This is the base of a small display head on a robot, and it carries the head on its support. The head is a welded sheet box, 208 mm wide outside with 1.5 mm side walls and 190 mm deep at the bottom; its front leans back at 67 degrees from level, its rear at 59. From the lower front edge, on the middle line, the support's plate (110 × 80 mm) is centred 104.5 mm back, with 5.5 mm holes 42 mm to either side and 29 mm fore and aft. An 8 mm cable rises through its centre in a grommet for a 22 mm hole. A terminal box is screwed down from below by two M3 screws, 74 mm to one side and 22 mm fore and aft of that centre. The removable back needs two M3 threads along its lower edge, 85 mm either side. Someone may pull with 160 N at the head's top, 104 mm up. 500 a year.

The floor is one sheet of 1.5 mm 5052, which folds and welds well. It is laser-cut 205 mm wide to fit between the side walls.

The only fold is at the rear. A 22 mm lip turns up along the slope of the back and gives the cover a seat. Its two M3 clinch nuts sit 15 mm up the slope, clear of the fold, since a nut cannot seat on the bend.

The support's screws come from below, where a key reaches them, into four pressed-in M5 nuts. A pull of 160 N at 104 mm gives 16.6 N m. Over the 58 mm between the screw rows that is 287 N, or 143 N on each nut, with the support's plate backing the sheet.

The cable's 22 mm hole lies in the middle of the four nuts. The front edge stops 2.3 mm behind the head's front corner, where it meets the inside of the front sheet for the weld. The finished box is powder-coated with the nut holes plugged.

The model, in FreeCAD:

```python
"""Head floor."""

import FreeCAD as App
import Part
from FreeCAD import Vector
from math import atan2, cos, degrees, hypot, radians, sin, tan

CLEARANCE = {3: 3.4, 4: 4.5, 5: 5.5, 6: 6.6, 8: 9, 12: 12.5}
CLINCH = {3: (4.2, 6.3, 1.5), 4: (5.4, 7.9, 2), 5: (6.4, 8.7, 2)}  # hole, body, height
HOOP_GROMMET = (22, 17)
SKIN = 1.5


def pairs(*points):
    """Each point and its twin across the robot's middle."""
    return [(side * x, y) for x, y in points for side in (1, -1)]


def corners(dx, dy, x=0, y=0):
    return [(x + i * dx / 2, y + j * dy / 2) for j in (-1, 1) for i in (1, -1)]


HOOP_Y = 252.5
HEAD_SCREWS = corners(84, 58)
HEAD_W = 208
HEAD_Y = 148
HEAD_H, HEAD_DEPTH, HEAD_TOP = 104, 190, (44, 127)  # the floor is level
FACE_L, BACK_L = hypot(HEAD_TOP[0], HEAD_H), hypot(HEAD_DEPTH - HEAD_TOP[1], HEAD_H)
BACK_ANGLE = degrees(atan2(HEAD_H, HEAD_DEPTH - HEAD_TOP[1]))
BACK_LIPS, BACK_SCREWS = (17, 22), pairs((85, BACK_L / 2 - 10.5), (85, 15 - BACK_L / 2))
JUNCTION_AT = (-74, HOOP_Y - HEAD_Y)
JUNCTION_HOLES = [(0, -22), (0, 22)]
JUNCTION_SCREWS = [(JUNCTION_AT[0] + x, JUNCTION_AT[1] + y) for x, y in JUNCTION_HOLES]


def level(z):
    return App.Placement(Vector(0, 0, z), App.Rotation())


def holes(plane, points, d, depth):
    """Cutters for holes through a sheet of this depth, whose skin lies on the plane."""
    return [
        Part.makeCylinder(d / 2, 3 * depth, Vector(x, y, -2 * depth)).transformed(plane.toMatrix())
        for x, y in points
    ]


HEAD_BACK = App.Placement(
    Vector(0, (HEAD_TOP[1] + HEAD_DEPTH) / 2, HEAD_H / 2),
    App.Rotation(Vector(0, 0, 1), 180) * App.Rotation(Vector(1, 0, 0), BACK_ANGLE),
)
BACK_RUN, BACK_RISE = cos(radians(BACK_ANGLE)), sin(radians(BACK_ANGLE))

side = -(HEAD_W / 2 - SKIN)
lip = Vector(side, HEAD_DEPTH - BACK_LIPS[1] * BACK_RUN, BACK_LIPS[1] * BACK_RISE)
front = SKIN * (HEAD_TOP[0] + FACE_L) / HEAD_H  # meets the inside of the hood

# The bend between floor and lip: radius SKIN inside, 2 * SKIN outside
half = radians(BACK_ANGLE) / 2
centre = Vector(side, HEAD_DEPTH - 2 * SKIN / tan(half), 2 * SKIN)
down = Vector(0, 0, -1)
middle = Vector(0, cos(half), -sin(half))
back = Vector(0, BACK_RISE, BACK_RUN)
outer = [centre + w * (2 * SKIN) for w in (down, middle, back)]
inner = [centre + w * SKIN for w in (back, middle, down)]
lip_inside = lip - back * SKIN
front_bottom, front_top = Vector(side, front, 0), Vector(side, front, SKIN)

section = Part.Wire([
    Part.LineSegment(front_bottom, outer[0]).toShape(),
    Part.Arc(*outer).toShape(),
    Part.LineSegment(outer[2], lip).toShape(),
    Part.LineSegment(lip, lip_inside).toShape(),
    Part.LineSegment(lip_inside, inner[0]).toShape(),
    Part.Arc(*inner).toShape(),
    Part.LineSegment(inner[2], front_top).toShape(),
    Part.LineSegment(front_top, front_bottom).toShape(),
])
floor = Part.Face(section).extrude(Vector(HEAD_W - 2 * SKIN, 0, 0))

cutters = holes(level(SKIN), [(x, HOOP_Y - HEAD_Y + y) for x, y in HEAD_SCREWS], CLINCH[5][0], SKIN)
cutters += holes(level(SKIN), [(0, HOOP_Y - HEAD_Y)], HOOP_GROMMET[0], SKIN)
cutters += holes(level(SKIN), JUNCTION_SCREWS, CLEARANCE[3], SKIN)
cutters += holes(HEAD_BACK, BACK_SCREWS[2:], CLINCH[3][0], SKIN)
for cutter in cutters:
    floor = floor.cut(cutter)

result = floor
Part.show(result)
```
